This is the frame of a hand-held locking welding clamp, and the half that rests in the palm. We need 50,000 a year.

Datum: the screw's axis where it enters. y runs toward the jaws, x toward the palm.

- Adjusting screw: 3/8-16 UNC on the y axis; thrust 2,700 N away from the jaws.
- Link: 6 mm thick, with a heel 8.4 mm wide and 5.1 mm in radius. The heel sits on the screw's end, travels from y = 14 to 32, and pushes toward the palm with 1,000 N. It must not drop out sideways.
- Jaw plate: 6 mm thick, on a 5 mm shoulder rivet with a 4 mm tenon at (-1, 117.5); load 2,900 N.
- Fixed fork: 5 mm plate, root at (4, 145), leaning 19° toward -x, welded on with a 6 mm support plate. It takes 1,000 N at its tips.
- Return spring: 6 mm across, hooked near (3.7, 54); 25 N.

The grip may be 20 mm across. Expect spatter and damp.

One piece has to be a nut, a guide, a pivot fork and a handle, and still be light. I press it from 2.5 mm 16MnCr5, which welds well and can be case-hardened afterwards.

The blank becomes a trough and is closed round a mandrel into a grip 15.8 mm wide. A 6.35 mm slot lets the 6 mm link through, while its lips overlap the heel by 1 mm a side. At the end the sheet closes further, into a 12.7 mm collar. This gives 9.5 mm of full thread, one diameter, with 1.6 mm of wall beside it and 1.2 mm at the seam. The collar's seam is welded before tapping.

Toward the jaws the walls become cheeks 6.35 mm apart, which leaves the jaw plate 0.35 mm of play. Their rivet holes are 5.1 and 4.1 mm, for shank and tenon. The cheeks end in a seat at the fork's angle, bevelled 1.6 mm for the weld. A 3 mm wide tab, lanced from the back and turned 45°, holds the spring without another part.

The part in CadQuery (millimetres):

```python
"""Fixed handle."""

from math import cos, radians, sin, tan

import cadquery as cq

A = cq.Vector(-1, 141.5)  # jaw plate's rivet; A, FIXED_ROOT and COLLAR count from 24 before the collar's mouth, the part from the mouth itself
GAP = 6.35  # between the cheeks, and in the grip's slot
RIVET_D = 5
RIVET_TENON = 4
PLAY = 0.1
FORK_T = 5
FIXED_ROOT, FIXED_LEAN = cq.Vector(4, 169), 19


def on_fork(root, lean, along, across):
    """A point of a fork's middle plane, in the side view."""
    c, s = cos(radians(lean)), sin(radians(lean))
    return root + cq.Vector(across * c - along * s, across * s + along * c)


COLLAR = cq.Vector(0, 24)
FIXED_T = 2.5
THREAD = 9.525
THREAD_DEPTH = 14
CHEEK = GAP / 2 + FIXED_T
GRIP, NECK = 7.9, 6.35  # half widths; the collar is rolled smaller than the tap drill
GRIP_L, SWEEP_R, SWEEP, CHEEK_L, NOSE_R = 54, 190, 13.5, 38.5, 18
NECK_L = 9.5
SEAM, SEAM_DEPTH, SLOT_FROM = 1.2, 0.4, 12  # the collar's seam opens into the link's slot
NOSE_W = 2 * (NOSE_R + CHEEK)
TAPER_END = GRIP_L + SWEEP_R * radians(SWEEP)
FIXED_ROWS = [  # distance along the spine, half width, depth of the closed section
    [(0, NECK, 12.8), (NECK_L, NECK, 12.8)],
    [(NECK_L, NECK, 12.8), (10.8, 7.3, 15.1), (12.1, 7.78, 16.2), (13.5, GRIP, 16.5)],
    [(13.5, GRIP, 16.5), (44, GRIP, 16.5)],
    [(44, GRIP, 16.5), (47.5, GRIP, 17.3), (51, GRIP, 19.8), (GRIP_L, GRIP, 24)],
    [(GRIP_L + (TAPER_END - GRIP_L) * k / 5, half, NOSE_W) for k, half in enumerate((GRIP, 7.7, 7.1, 6.4, 5.9, CHEEK))],
    [(TAPER_END, CHEEK, NOSE_W), (TAPER_END + CHEEK_L, CHEEK, NOSE_W)],
]
SEAT = [on_fork(FIXED_ROOT - COLLAR, FIXED_LEAN, *p) for p in ((15.5, FORK_T / 2), (-0.4, FORK_T / 2))]
FIXED_RIM = [(-8.4, 0, 0), (30, 0, 0), (30, SEAT[0].y, 0), (SEAT[0].x, SEAT[0].y, 1), (SEAT[1].x, SEAT[1].y, 1),
             (-13.7, 139, 17), (-8, 93, 120), (-7.8, 54, 10), (-8.4, 46, 10)]
FIXED_HOLES = [(A - COLLAR, RIVET_D + PLAY, RIVET_TENON + PLAY)]
TAB_AT, TAB_W, TAB_L, TAB_TURN = cq.Vector(GRIP, 60), 3, 8, 45  # spring tab
SEAT_W = FORK_T + 2
SEAT_R = 1
CHEEK_BEVEL = 1.6
FIXED_SEAT = on_fork(FIXED_ROOT - COLLAR, FIXED_LEAN, -0.4, -1)


def outline(corners):
    """A prism from corners (x, y, radius), the first one sharp, 20 to each side of the side view."""
    points = [cq.Vector(x, y) for x, y, _ in corners]
    profile = cq.Workplane("XY").moveTo(points[0].x, points[0].y)
    for i in range(1, len(corners)):
        corner, r = points[i], corners[i][2]
        if r:
            back = (points[i - 1] - corner).normalized()
            ahead = (points[(i + 1) % len(points)] - corner).normalized()
            half_angle = back.getAngle(ahead) / 2
            reach = r / tan(half_angle)
            start, end = corner + back * reach, corner + ahead * reach
            middle = corner + (back + ahead).normalized() * (r / sin(half_angle) - r)
            profile = profile.lineTo(start.x, start.y).threePointArc((middle.x, middle.y), (end.x, end.y))
        else:
            profile = profile.lineTo(corner.x, corner.y)
    return profile.close().extrude(20, both=True)


def across(along):
    """The plane square to the spine at a distance along it, with x to its right."""
    turn = min(max(along - GRIP_L, 0) / SWEEP_R, radians(SWEEP))
    rest = max(along - TAPER_END, 0)
    c, s = cos(turn), sin(turn)
    origin = (SWEEP_R * (1 - c) + rest * s, min(along, GRIP_L) + SWEEP_R * s + rest * c, 0)
    return cq.Plane(origin, (c, -s, 0), (s, c, 0))


def fixed_form(inset):
    """The form of the fixed handle."""
    form = cq.Workplane("XY")
    for run in FIXED_ROWS:
        sections = [
            cq.Workplane(across(along))
            .center(half - depth / 2, 0)
            .slot2D(depth - 2 * inset, 2 * (half - inset))
            .val()
            for along, half, depth in run
        ]
        form = form.union(cq.Workplane(obj=cq.Solid.makeLoft(sections)))
    half = CHEEK - inset
    nose = (
        cq.Workplane(across(TAPER_END + CHEEK_L))
        .center(-NOSE_R, 0)
        .moveTo(0, -half)
        .lineTo(NOSE_R, -half)
        .threePointArc((NOSE_R + half, 0), (NOSE_R, half))
        .lineTo(0, half)
        .close()
        .revolve(180, (0, 0, 0), (0, -1, 0))
    )
    return form.union(nose)


def pressing(outside, inside, rim, holes):
    """A pressed shell, trimmed to its rim in the side view, with holes (place, near and far diameter) in its walls."""
    shell = outside.intersect(outline(rim)).cut(inside)
    for place, near, far in holes:
        shell = shell.cut(cq.Workplane("XY", origin=place).circle(near / 2).extrude(20))
        shell = shell.cut(cq.Workplane("XY", origin=place).circle(far / 2).extrude(-20))
    return shell


def weld_bevel(root, lean, half, depth):
    """What a 45 degree bevel takes from both faces round a fork's seat."""
    sections = [
        cq.Workplane("XY", origin=(0, 15, half - depth + out))
        .rect(SEAT_W - 2 * SEAT_R, 30 - 2 * SEAT_R)
        .offset2D(SEAT_R + out)
        .val()
        for out in (0, 2 * depth)
    ]
    bevel = cq.Workplane(obj=cq.Solid.makeLoft(sections))
    return bevel.union(bevel.mirror("XY")).rotate((0, 0, 0), (0, 0, 1), lean).translate(root)


def spring_tab():
    """The tab that is lanced from the fixed handle's back, and the window that it leaves."""
    tab = (
        cq.Workplane("XY")
        .box(FIXED_T, TAB_L, TAB_W)
        .translate((-FIXED_T / 2, -TAB_L / 2, 0))
        .rotate((0, 0, 0), (0, 0, 1), -TAB_TURN)
        .translate(TAB_AT)
    )
    window = (
        cq.Workplane("XY")
        .box(FIXED_T + 2, TAB_L, TAB_W)
        .translate(TAB_AT + cq.Vector(1 - (FIXED_T + 2) / 2, -TAB_L / 2))
    )
    return tab, window


def fixed_trough():
    """The fixed handle with its seat and tab."""
    tab, window = spring_tab()
    return (
        pressing(fixed_form(0), fixed_form(FIXED_T), FIXED_RIM, FIXED_HOLES)
        .cut(weld_bevel(FIXED_SEAT, FIXED_LEAN, CHEEK, CHEEK_BEVEL))
        .cut(window)
        .union(tab)
    )


slot = (
    cq.Workplane("YZ")
    .polyline([(NECK_L + 0.2, -SEAM / 2), (SLOT_FROM, -GAP / 2), (GRIP_L, -GAP / 2),
               (GRIP_L, GAP / 2), (SLOT_FROM, GAP / 2), (NECK_L + 0.2, SEAM / 2)])
    .close()
    .extrude(-12)
)
seam = (
    cq.Workplane("XY")
    .box(3, SLOT_FROM, SEAM)
    .translate((SEAM_DEPTH - NECK - 3 / 2, SLOT_FROM / 2, 0))
)
thread = cq.Workplane("XZ").circle(THREAD / 2).extrude(-THREAD_DEPTH)

result = fixed_trough().cut(slot).cut(seam).cut(thread)
```
